Body of a 2 kW servo motor. Datum: mounting face, z rearward along the shaft.

- Machine: 100 mm square flange, four M8 socket screws (heads 13) on a 115 circle at 45°, driven from behind; spigot 95 h7 x 2.5.
- Seal 40 x 7 from z -2.5. Bearing 52 x 15 from z 8, with a spring in the 2 mm ahead.
- Stator 94.13 x 70 from z 31, shrunk in; 4 mm guide pin on top at z 96.
- Rear shield: face z 119.4, bore 97, four M4 at radius 52.5, 60° and every 90°.
- Top: sealed pedestal centred on z 96, bore 28. Four M3 screws on a 27 square end 0.9 above the flat, in pockets 6.4 wide, 6 deep. Leads leave at z 104.5; M3 earth screw at z 89, 7 aside.

Bearing load 1,070 N, torque 19.1 Nm, 200 W of heat, 125 °C, hosed down. 20,000 a year.

Heat has to reach the flange and 20,000 a year pay for a die, so this is an A380 die casting with machined seats.

The screw heads reach in to 57.5 - 6.5 = 51.0 mm from the axis. Four corner channels with floors at 50.7 let them pass. That leaves 3.7 mm of wall round the stator there, and 3 mm at the flats. Eight flutes thin the thick columns beside the channels; they stop short of the 97 mm bore, so its sealing surface stays whole.

Eight ribs, 3 mm thick at their ends, tie the bearing hub to the barrel. The front wall is 4 mm.

The M3 screws end above the flat, so four posts 5.5 mm high rise to meet them. They give 4.6 mm of thread and keep the holes blind. A 27.6 mm pilot centres the pedestal, and two milled strips beside it stay bare for earth. The strips lie level with the flat round them, where a coat of some 0.05 mm could hold the pedestal off them and leave it unearthed. So a mask 39 mm square, located by the posts, keeps the paint off under the pedestal's whole foot, which is 37.6 mm square and meets bare metal wherever it touches. The leads pass through a 15 x 8 mm window behind the stator.

The part in CadQuery (millimetres):

```python
"""Housing."""

import math
import cadquery as cq

FRAME = 100
CORNER_R = 10
FLANGE_T = 10.5
SPIGOT_D, SPIGOT_H = 94.98, 2.5  # 95 h7
BOLT_CIRCLE, BOLT_HOLE = 115, 9
BOLT_ANGLES = (45, 135, 225, 315)
JACK_ANGLES = (127, 307)
HOUSING_END = 119.4
CHANNEL = (30.8, 50.7, 1.4)  # half width between the walls, floor radius, edge chamfer; an M8 head passes along the floor
CHANNEL_BLEND, FLANGE_BLEND = 2, 0.5
SLIDE_DRAFT = 1  # on the channels' walls and the flange's back
STOCK = 0.5  # left on the castings for machining
FRONT_WALL = (1.5, 5.5)
HUB_R, HUB_CHAMFER = 29.3, 2
FLUTE_AT, FLUTE_R = 41.2, (6, 7.05)  # narrow flutes thin the eight columns beside the channels for casting; they end short of the shield's bore
RIBS, RIB_T, RIB_END = 8, 3, 18
OUTER_RIB_ANGLE = 15  # of those columns, each way from a bolt hole
POCKETS = ((52.5, OUTER_RIB_ANGLE, 5.5, 27), (51, 7, 4.5, 6))  # radius, angle, diameter, depth: they core the columns' front ends and the flange's corners
SHIELD_BORE, SHIELD_BORE_Z, SEAT_END = 97, 113, 110  # a cone leads from the shield's bore into the stator's seat
SHIELD_SCREW_R, SHIELD_SCREW_ANGLES, SHIELD_TAP_DEPTH = 52.5, (60, 150, 240, 330), 11
WINDOW, WINDOW_R, WINDOW_DRAFT, WINDOW_Z = (15, 8), 3.9, 3, 104.5  # behind the stack
PAD_D, PAD_H = 27.6, 1.8  # pilot for the pedestal
POST_D, POST_H, POST_TAP = 6.2, 5.5, 6  # they keep the receptacle's screws in blind holes, outside the seal
LAND_X, LAND_LENGTH = (16.7, 18.6), 14  # milled and left bare to earth the pedestal; the flat under its whole foot is masked from paint too
GUIDE_PIN = (4, 8)
GUIDE_FIT = 0.02
EARTH_AT, EARTH_BOSS_D, EARTH_BOSS_H = (-7, 89), 7, 3.5  # x and z
SEAL = (25, 40, 7)
FRONT_BEARING = (25, 52, 15)
FRONT_BEARING_Z = 8
SEAT_PLAY = 0.02  # H7 seats
SEAL_LIP_D = 36
SPRING_Z = 6
STATOR_D = 94
STACK_Z = 31
POWER_Z = 96
POWER_HOLES = 27
HALF = FRAME / 2


def polar(r, angles):
    return [(r * math.cos(math.radians(a)), r * math.sin(math.radians(a))) for a in angles]


def beside_bolts(r, angle):
    return polar(r, [a + side * angle for a in BOLT_ANGLES for side in (-1, 1)])


def level(z):
    return cq.Workplane("XY", origin=(0, 0, z))


def upright(y, z, x=0):
    """A workplane whose normal points up, along y."""
    return cq.Workplane(cq.Plane(origin=(x, y, z), xDir=(1, 0, 0), normal=(0, 1, 0)))


def turned(corners):
    """Half a section through corners (r, z), or (r, z, radius) where one is rounded, revolved about z."""
    points = [c[:2] for c in corners]
    sketch = cq.Sketch().polygon([*points, points[0]])
    for r, z, radius in (c for c in corners if len(c) > 2):
        sketch = sketch.vertices(cq.selectors.NearestToPointSelector((r, z, 0))).fillet(radius).reset()
    return cq.Workplane("XZ").placeSketch(sketch).revolve(360, (0, 0, 0), (0, 1, 0))


def at_each(places, shape):
    """Copies of a shape at the points of a workplane."""
    return places.eachpoint(lambda loc: shape.moved(loc), True)


def cones(places, r1, r2, height):
    return at_each(places, cq.Solid.makeCone(r1, r2, height))


def barrel(height, wall, floor, edge, half=HALF):
    """Four flats between four corner channels."""
    root = wall + (half - edge - math.sqrt(floor**2 - wall**2)) * math.tan(math.radians(SLIDE_DRAFT))
    foot, mid = math.sqrt(floor**2 - root**2), floor / math.sqrt(2)
    channel = (
        cq.Workplane("XY")
        .moveTo(root, foot)
        .threePointArc((mid, mid), (foot, root))
        .lineTo(half - edge, wall)
        .lineTo(half + 1, wall - edge - 1)
        .lineTo(half + 1, half + 1)
        .lineTo(wall - edge - 1, half + 1)
        .lineTo(wall, half - edge)
        .close()
        .extrude(height)
        .edges("|Z")
        .filter(lambda e: math.hypot(e.Center().x, e.Center().y) < floor + 1)
        .fillet(CHANNEL_BLEND)
    )
    body = cq.Workplane("XY").rect(2 * half, 2 * half).extrude(height)
    for k in range(4):
        body = body.cut(channel.rotate((0, 0, 0), (0, 0, 1), k * 90))
    return body


def tapped_hole(d, pitch, thread, depth):
    """A blind tapped hole, from z = 0 down."""
    core = (d - pitch) / 2
    return turned([(0, 0), (d / 2, 0), (d / 2, -thread), (core, -thread), (core, -depth), (0, -depth - 0.36 * core)]).val()


def housing_room():
    """What the die's core forms inside the housing."""
    seat, hub_end, floor = FRONT_BEARING[1] / 2, FRONT_BEARING_Z + FRONT_BEARING[2] + STOCK, FRONT_WALL[1]
    bore, end = STATOR_D / 2, HOUSING_END + STOCK
    room = turned([(0, SPRING_Z + STOCK), (seat - 0.9, SPRING_Z + STOCK, 0.8), (seat - 0.3, hub_end), (HUB_R - HUB_CHAMFER, hub_end),
                   (HUB_R, hub_end - HUB_CHAMFER), (HUB_R + 0.8, floor, 1.5), (bore - 1.7, floor, 1.5), (bore - 1.25, STACK_Z),
                   (bore - 0.3, SEAT_END), (SHIELD_BORE / 2 - 0.6, SHIELD_BORE_Z), (SHIELD_BORE / 2 - 0.45, end), (0, end)])
    rib = (
        cq.Workplane("YZ", origin=(HUB_R - 1, 0, 0))
        .polyline([(-RIB_T / 2 - 0.5, floor - 1), (RIB_T / 2 + 0.5, floor - 1), (RIB_T / 2, RIB_END), (-RIB_T / 2, RIB_END)])
        .close()
        .extrude(bore - HUB_R + 1)
    )
    for k in range(RIBS):
        room = room.cut(rib.rotate((0, 0, 0), (0, 0, 1), k * 360 / RIBS))
    room = room.faces("%PLANE").filter(lambda f: floor + 2 < f.Center().z < RIB_END + 0.1).edges().fillet(0.8)
    flutes = level(floor + 2).pushPoints(beside_bolts(FLUTE_AT, OUTER_RIB_ANGLE))
    return room.union(cones(flutes, *FLUTE_R, end - floor - 2))


def housing_window():
    """The way of the phase leads through the top wall."""
    inward = cq.Plane(origin=(0, HALF + PAD_H, WINDOW_Z), xDir=(1, 0, 0), normal=(0, -1, 0))
    window = cq.Sketch().rect(*WINDOW).vertices().fillet(WINDOW_R)
    return cq.Workplane(inward).placeSketch(window).extrude(8, taper=WINDOW_DRAFT)


def pedestal_lands():
    """Machining stock on the top flat, under two sides of the pedestal's foot."""
    return (
        upright(HALF, POWER_Z)
        .rarray(sum(LAND_X), 1, 2, 1)
        .box(LAND_X[1] - LAND_X[0], LAND_LENGTH, STOCK, centered=(True, True, False))
    )


def flange_blank():
    back = [(r, FLANGE_T + (BOLT_CIRCLE / 2 - r) * math.tan(math.radians(SLIDE_DRAFT))) for r in (FRAME, 0)]
    return (
        level(-STOCK)
        .rect(FRAME, FRAME)
        .extrude(FLANGE_T + 2)
        .edges("|Z")
        .fillet(CORNER_R)
        .intersect(turned([(0, -2), (FRAME, -2), *back]))
    )


def is_channel_root(edge):
    """Whether an edge lies where a channel runs into the flange's back."""
    c = edge.Center()
    return abs(c.z - FLANGE_T) < 1 and max(abs(c.x), abs(c.y)) < HALF - CHANNEL[2] and c.Length < BOLT_CIRCLE / 2


def housing_casting():
    front, seal = -SPIGOT_H - STOCK, SEAL[1] / 2
    casting = flange_blank().union(barrel(HOUSING_END + STOCK, *CHANNEL))
    casting = casting.edges().filter(is_channel_root).fillet(FLANGE_BLEND)
    casting = casting.union(turned([(0, front), (SPIGOT_D / 2 + 0.4, front), (SPIGOT_D / 2 + 0.6, -STOCK), (0, -STOCK)]))
    casting = casting.cut(housing_room())
    # Seal bore and the relief in the spigot's face
    lip, seal_end = SEAL_LIP_D / 2, SEAL[2] - SPIGOT_H - STOCK
    casting = casting.cut(turned([(0, front), (seal - 0.3, front), (seal - 0.7, seal_end), (lip + 0.2, seal_end), (lip, SPRING_Z + STOCK),
                                  (0, SPRING_Z + STOCK)]))
    casting = casting.cut(turned([(seal + 3.5, front), (43.5, front), (42.8, FRONT_WALL[0], 1.5), (seal + 4.2, FRONT_WALL[0], 1.5)]))
    bolts = level(-STOCK).pushPoints(polar(BOLT_CIRCLE / 2, BOLT_ANGLES))
    casting = casting.cut(cones(bolts, BOLT_HOLE / 2 - 0.3, BOLT_HOLE / 2 - 0.9, FLANGE_T + 2 * STOCK))
    for r, angle, d, depth in POCKETS:
        casting = casting.cut(cones(level(-STOCK).pushPoints(beside_bolts(r, angle)), d / 2, d / 2 - 0.5, depth))
    # Pilot, posts and lands for the pedestal, earth boss and lead window
    posts = upright(HALF, POWER_Z).rarray(POWER_HOLES, POWER_HOLES, 2, 2)
    earth = upright(HALF + PAD_H, EARTH_AT[1], EARTH_AT[0])
    return (
        casting.union(pedestal_lands())
        .union(cones(upright(HALF, POWER_Z), PAD_D / 2, PAD_D / 2 - 0.1, PAD_H))
        .union(cones(posts, POST_D / 2, POST_D / 2 - 0.15, POST_H))
        .union(cones(earth, EARTH_BOSS_D / 2, EARTH_BOSS_D / 2 - 0.2, EARTH_BOSS_H + STOCK - PAD_H))
        .cut(housing_window())
    )


HOUSING_FACE = [(SEAL[1] / 2 - 1, -SPIGOT_H), (SPIGOT_D / 2 - 0.5, -SPIGOT_H), (SPIGOT_D / 2, 0.5 - SPIGOT_H), (SPIGOT_D / 2, 0), (HALF + 20, 0)]
SEAL_SEAT = [(SEAL[1] / 2 + 0.5, -SPIGOT_H), (SEAL[1] / 2, 1 - SPIGOT_H), (SEAL[1] / 2, SEAL[2] - SPIGOT_H), (SEAL_LIP_D / 2 - 0.5, SEAL[2] - SPIGOT_H)]
STATOR_SEAT = [(SHIELD_BORE / 2 + 0.4, HOUSING_END), (SHIELD_BORE / 2, HOUSING_END - 1), (SHIELD_BORE / 2, SHIELD_BORE_Z),
               (STATOR_D / 2, SEAT_END), (STATOR_D / 2, STACK_Z), (STATOR_D / 2 - 2.5, STACK_Z)]
HUB_END, FRONT_SEAT_R = FRONT_BEARING_Z + FRONT_BEARING[2], (FRONT_BEARING[1] + SEAT_PLAY) / 2
FRONT_SEAT = [(HUB_R + 1, HUB_END), (FRONT_SEAT_R + 0.6, HUB_END), (FRONT_SEAT_R, HUB_END - 0.6), (FRONT_SEAT_R, SPRING_Z), (SEAL_LIP_D / 2 - 0.5, SPRING_Z)]

housing = (
    housing_casting()
    .cut(turned([*HOUSING_FACE, (HALF + 20, -5), (HOUSING_FACE[0][0], -5)]))
    .cut(turned([*SEAL_SEAT, (SEAL_SEAT[-1][0], -SPIGOT_H)]))
    .cut(turned([*STATOR_SEAT, (STATOR_SEAT[-1][0], HOUSING_END)]))
    .cut(turned([*FRONT_SEAT, (FRONT_SEAT[-1][0], HUB_END + 1), (HUB_R + 1, HUB_END + 1)]))
    .cut(level(HOUSING_END).rect(2 * FRAME, 2 * FRAME).extrude(2 * STOCK))
)
housing = housing.cut(level(0).pushPoints(polar(BOLT_CIRCLE / 2, BOLT_ANGLES)).circle(BOLT_HOLE / 2).extrude(FLANGE_T + 1))
housing = housing.cut(level(0).pushPoints(polar(BOLT_CIRCLE / 2, JACK_ANGLES)).circle(1.5).extrude(FLANGE_T + 1))
shield_screws = level(HOUSING_END).pushPoints(polar(SHIELD_SCREW_R, SHIELD_SCREW_ANGLES))
housing = housing.cut(at_each(shield_screws, tapped_hole(4, 0.7, SHIELD_TAP_DEPTH, SHIELD_TAP_DEPTH + 2.5)))
power_screws = upright(HALF + POST_H, POWER_Z).rarray(POWER_HOLES, POWER_HOLES, 2, 2)
housing = housing.cut(at_each(power_screws, tapped_hole(3, 0.5, POST_TAP, POST_TAP + 1.2)))
housing = housing.cut(pedestal_lands())
housing = housing.cut(upright(HALF + PAD_H, POWER_Z).circle((GUIDE_PIN[0] - GUIDE_FIT) / 2).extrude(-7))
earth_face = (HALF + EARTH_BOSS_H, EARTH_AT[1], EARTH_AT[0])
housing = housing.cut(upright(*earth_face).circle(EARTH_BOSS_D / 2).extrude(1))  # spot-faced and left bare
housing = housing.cut(upright(*earth_face).circle(1.5).extrude(-9))

result = housing
```
